In the swivel of a vacuum lift tube this ring hangs the turning tube on a fixed spindle: it is screwed down on the tube's cap and carries 1.3 kN into the outer ring of an 80 mm ball bearing, 16 mm wide, which stands 12 mm above the cap's face. A 72 x 8 mm shaft seal sits above the bearing and keeps dust and outside air from the 280 mbar vacuum below. The cap has six M6 threads on a 110 mm circle, and the spindle widens to 90 mm across at 31 mm above the cap's face; 20 are made a year.

The load pulls the housing down, so it needs a shoulder over the bearing's outer ring. The bore is 80 mm for the first 12 mm and 72 mm above. The step carries the load, and the smaller bore is the seal's seat. Both are turned in one chucking in 6061, so the seal runs true to the bearing.

Air could also creep in under the flange. A recess of 85.4 mm, 1.55 mm deep, at the foot of the bore squeezes an 80 x 2 mm O-ring against the cap.

The flange is 126 mm across and 20 mm thick, with six clearance holes. Each screw takes 1,300 / 6 = 217 N. The neck above is 96 mm across, which leaves 2 mm beside the screws' 10 mm heads. It ends at 29 mm, 2 mm below the wide part of the spindle. A lead-in at the top lets the seal be pressed in without cutting its edge.

The model, in CadQuery:

```python
"""Bearing housing."""

import cadquery as cq

CLEAR = {3: 3.4, 4: 4.5, 5: 5.5, 6: 6.6, 8: 9, 10: 11, 12: 13}  # ISO 273
LEAD_IN = 0.8
BEARING, BEARING_SINK = (50, 80, 16), 4  # 6010, on k5 and in K7
HOUSING_D = 96
HOUSING_H = 29
HOUSING_FLANGE_D = 126
HOUSING_FLANGE_T = 20
HOUSING_PCD = 110
HOUSING_RECESS = (85.4, 1.55)  # ISO 3601, ring 80 x 2
SEAL = (55, 72, 8)

seat = BEARING[2] - BEARING_SINK
housing = (
    cq.Workplane("XZ")
    .polyline([
        (BEARING[1] / 2, HOUSING_RECESS[1] + 0.4),
        (BEARING[1] / 2 + 0.4, HOUSING_RECESS[1]),
        (HOUSING_RECESS[0] / 2, HOUSING_RECESS[1]),
        (HOUSING_RECESS[0] / 2, 0),
        (HOUSING_FLANGE_D / 2 - 0.5, 0),
        (HOUSING_FLANGE_D / 2, 0.5),
        (HOUSING_FLANGE_D / 2, HOUSING_FLANGE_T - 0.5),
        (HOUSING_FLANGE_D / 2 - 0.5, HOUSING_FLANGE_T),
        (HOUSING_D / 2, HOUSING_FLANGE_T),
        (HOUSING_D / 2, HOUSING_H - 1),
        (HOUSING_D / 2 - 1, HOUSING_H),
        (SEAL[1] / 2 + LEAD_IN, HOUSING_H),
        (SEAL[1] / 2, HOUSING_H - LEAD_IN),
        (SEAL[1] / 2, seat),
        (BEARING[1] / 2, seat),
    ])
    .close()
    .revolve(360, (0, 0), (0, 1))
)
housing = housing.cut(
    cq.Workplane("XY")
    .polarArray(HOUSING_PCD / 2, 0, 360, 6)
    .circle(CLEAR[6] / 2)
    .extrude(HOUSING_FLANGE_T)
)

result = housing
```
